The pressure body of a hand grease pump stands inside a reservoir, 105 x 75 mm inside and 170 high, on a floor that is the datum together with the piston's axis; it works at 35 bar, and 2,000 are made a year. Its 30 mm piston enters from below, its crown rising from 35.5 to 53.9 above the floor against a 16 mm spring that ends 57.5 up; four M5 screws hold the body from below at x = ±27.5, y = ±12, and a 3.53 mm O-ring seals it in a collar of 70.2 x 44.2 with 12.1 corners, 10 high. It houses four 7 mm valve balls with springs 13 long, a 12 mm shuttle under an M14x1 plug, two M10x1 setting screws and, low down, an M10x1 strainer, and it must let air out first.

Everything that holds pressure goes into one piece of 6061-T6, milled from flat bar. Bar stock has no pores to leak across a seat, and 2,000 a year don't call for a casting tool.

The foot is 70 x 44 mm, so the screws fit beside the bore and the collar fits round it; its O-ring groove is 2.55 deep. Above it a 39 mm barrel leaves a 4.5 mm wall, which sees 3.5 x 30 / 9 = 12 MPa. A slab 64 x 20 mm carries the valves.

Suction ball, shuttle and plug share one upright bore, 25 mm left of the piston. Relief and release balls lie in two level bores from the right. The relief bore runs on as the link to the chamber, which it meets through a hole in the chamber's roof, where air gathers. All valves are reached from outside. The setting screws' threads are 12 mm deep and end before a screw can close its spring up. The strainer port is 24 mm above the floor.

The model, in CadQuery:

```python
"""Cylinder. x and y count from the piston's axis, z from 51 mm below the floor."""

from math import cos, radians, sin, tan
import cadquery as cq

POINT = tan(radians(31))  # length of a drill's point for each mm of its radius
M5_D, M5_CORE = 5, 4.2
M10X1_D, M10X1_CORE = 10, 9
M14X1_D, M14X1_CORE = 14, 13
TAP_ROOM = 2  # drilled beyond the thread of a port
FLOOR_Z = 51
PIVOT_Z = 33
SWING = 53
HEEL_Y = 19.5
HEEL_Z = -7
ROLLER_D = 14
STROKE = round(HEEL_Y * sin(radians(SWING)) + HEEL_Z * (cos(radians(SWING)) - 1), 1)
BORE = 30
PISTON_L = 32
STEM_L = 21.5
PISTON_Z = PIVOT_Z + HEEL_Z + ROLLER_D / 2
POCKET_D, POCKET_Z = 16.5, 108.5  # a slim spring leaves 6.9 cc of dead room: a dry pump squeezes its air 2.9 times, and needs 1.6 to prime
ROOF_Z = PISTON_Z + STEM_L + PISTON_L + STROKE
MOUTH_D, MOUTH_L, CIRCLIP_Z, CIRCLIP_D, CIRCLIP_W = 32, 3.5, 52.5, 33.7, 1.3  # DIN 472 32 x 1.2 keeps the piston in until the lever is fitted
LEAD_IN = (MOUTH_D - BORE) / 2 / tan(radians(30))
FOOT_W, FOOT_D, FOOT_R, FOOT_TOP = 70, 44, 12, 66  # the foot stands on the floor, inside the collar
GLAND_Z = 52.5
GLAND_W = 4.7
GLAND_DEPTH = 2.55
BARREL_D, BARREL_TOP, WAIST_R = 39, 111, 10.5
BODY_LEFT, BODY_RIGHT, BODY_D, BODY_R, BODY_TOP = -FOOT_W / 2, 29, 20, 2, 147
BAR_X = 27.5
BAR_HOLES = (-12, 12)
BODY_SCREWS, BODY_TAP = [(x, y) for x in (-BAR_X, BAR_X) for y in BAR_HOLES], 10
STACK_X = -25
SEAT_D = 4
INTAKE_Z, INTAKE_SPOT, INTAKE_TAP, INTAKE_L, GALLERY_D, GALLERY_L, SUCTION_Z = 75, 17, 8, 13, 5.5, 70, 103
LINK_D, LINK_X, LINK_Z, CROSS_L = 4.5, -3.5, 115, 51  # the link leaves the chamber at its top, where air gathers
SEAT_X, RELEASE_Z, PORT_TAP = 1, 133, 12  # the thread ends before a setting screw can close its spring up
SPILL_AT, SPILL_D = 8, 4  # safety and release balls spill into the reservoir so far from their seats
SHUTTLE_BORE = 12
SHUTTLE_Z = 118.5
BALL_ROOM = M10X1_CORE
PLUG_TAP = 10.5


def turned(outline):
    """A solid of revolution about z, from (radius, z) points."""
    return cq.Workplane("XZ").polyline(outline).close().revolve(360, (0, 0, 0), (0, 1, 0))


def drilled(d, depth):
    """A hole down from z = 0 that ends in the drill's point."""
    return turned([(0, 0), (d / 2, 0), (d / 2, -depth), (0, -depth - POINT * d / 2)])


def foot(low, height, inset=0):
    return (
        cq.Workplane("XY", origin=(0, 0, low))
        .rect(FOOT_W - 2 * inset, FOOT_D - 2 * inset)
        .extrude(height)
        .edges("|Z")
        .fillet(FOOT_R - inset)
    )


def slab(low, high):
    """The slab that holds the valves."""
    return (
        cq.Workplane("XY", origin=((BODY_LEFT + BODY_RIGHT) / 2, 0, low))
        .rect(BODY_RIGHT - BODY_LEFT, BODY_D)
        .extrude(high - low)
        .edges("|Z")
        .fillet(BODY_R)
    )


def room_depth(seat_d, seat):
    """How deep a ball's room is drilled, so that the drill's cone meets the reamed seat at its depth."""
    return seat - POINT * (BALL_ROOM - seat_d) / 2


# the slab with the barrel round the piston
barrel = (
    slab(FOOT_TOP, BARREL_TOP)
    .union(cq.Workplane("XY", origin=(0, 0, FOOT_TOP)).circle(BARREL_D / 2).extrude(BARREL_TOP - FOOT_TOP))
    .edges("|Z")
    .filter(lambda e: abs(e.Center().x) < BARREL_D / 2)
    .fillet(WAIST_R)
)
body = foot(FLOOR_Z, FOOT_TOP - FLOOR_Z).union(barrel).union(slab(BARREL_TOP, BODY_TOP))
body = body.cut(foot(GLAND_Z, GLAND_W).cut(foot(GLAND_Z, GLAND_W, GLAND_DEPTH)))

# mouth, circlip groove, lead-in, bore and spring pocket
body = body.cut(
    turned(
        [
            (0, FLOOR_Z),
            (MOUTH_D / 2, FLOOR_Z),
            (MOUTH_D / 2, CIRCLIP_Z),
            (CIRCLIP_D / 2, CIRCLIP_Z),
            (CIRCLIP_D / 2, CIRCLIP_Z + CIRCLIP_W),
            (MOUTH_D / 2, CIRCLIP_Z + CIRCLIP_W),
            (MOUTH_D / 2, FLOOR_Z + MOUTH_L),
            (BORE / 2, FLOOR_Z + MOUTH_L + LEAD_IN),
            (BORE / 2, ROOF_Z),
            (POCKET_D / 2, ROOF_Z),
            (POCKET_D / 2, POCKET_Z),
            (0, POCKET_Z),
        ]
    )
)

# body screws, from below
screw = turned(
    [
        (0, 0),
        (M5_D / 2, 0),
        (M5_D / 2, -BODY_TAP),
        (M5_CORE / 2, -BODY_TAP),
        (M5_CORE / 2, -BODY_TAP - TAP_ROOM),
        (0, -BODY_TAP - TAP_ROOM - POINT * M5_CORE / 2),
    ]
).rotate((0, 0, 0), (1, 0, 0), 180)
for x, y in BODY_SCREWS:
    body = body.cut(screw.translate((x, y, FLOOR_Z)))

link = drilled(LINK_D, LINK_Z - POCKET_Z).rotate((0, 0, 0), (1, 0, 0), 180)
body = body.cut(link.translate((LINK_X, 0, POCKET_Z)))

# plug thread, shuttle bore, suction ball's room and gallery
stack = turned(
    [
        (0, 0),
        (M14X1_D / 2, 0),
        (M14X1_D / 2, -PLUG_TAP),
        (M14X1_CORE / 2, -PLUG_TAP),
        (M14X1_CORE / 2, -PLUG_TAP - TAP_ROOM),
        (SHUTTLE_BORE / 2, -PLUG_TAP - TAP_ROOM),
        (SHUTTLE_BORE / 2, SHUTTLE_Z - BODY_TOP),
        (BALL_ROOM / 2, SHUTTLE_Z - BODY_TOP),
        (BALL_ROOM / 2, -room_depth(GALLERY_D, BODY_TOP - SUCTION_Z)),
        (GALLERY_D / 2, SUCTION_Z - BODY_TOP),
        (GALLERY_D / 2, -GALLERY_L),
        (0, -GALLERY_L - POINT * GALLERY_D / 2),
    ]
)
body = body.cut(stack.translate((STACK_X, 0, BODY_TOP)))

intake = cq.Workplane("XZ", origin=(STACK_X, BODY_D / 2, INTAKE_Z))
body = (
    body.cut(intake.circle(INTAKE_SPOT / 2).extrude(-BARREL_D))
    .cut(intake.circle(M10X1_D / 2).extrude(INTAKE_TAP))
    .cut(intake.circle(M10X1_CORE / 2).extrude(INTAKE_L))
)

# the safety seat's drilling runs on as the link, the release seat's as the vent port beside the shuttle
valve = turned(
    [
        (0, 0),
        (M10X1_D / 2, 0),
        (M10X1_D / 2, -PORT_TAP),
        (BALL_ROOM / 2, -PORT_TAP),
        (BALL_ROOM / 2, -room_depth(SEAT_D, BODY_RIGHT - SEAT_X)),
        (SEAT_D / 2, SEAT_X - BODY_RIGHT),
        (SEAT_D / 2, -CROSS_L),
        (0, -CROSS_L),
    ]
).rotate((0, 0, 0), (0, 1, 0), 90)
spill = drilled(SPILL_D, BODY_D / 2).rotate((0, 0, 0), (1, 0, 0), -90)
for z in (RELEASE_Z, LINK_Z):
    body = body.cut(valve.translate((BODY_RIGHT, 0, z)))
    body = body.cut(spill.translate((SEAT_X + SPILL_AT, BODY_D / 2, z)))

result = body
```
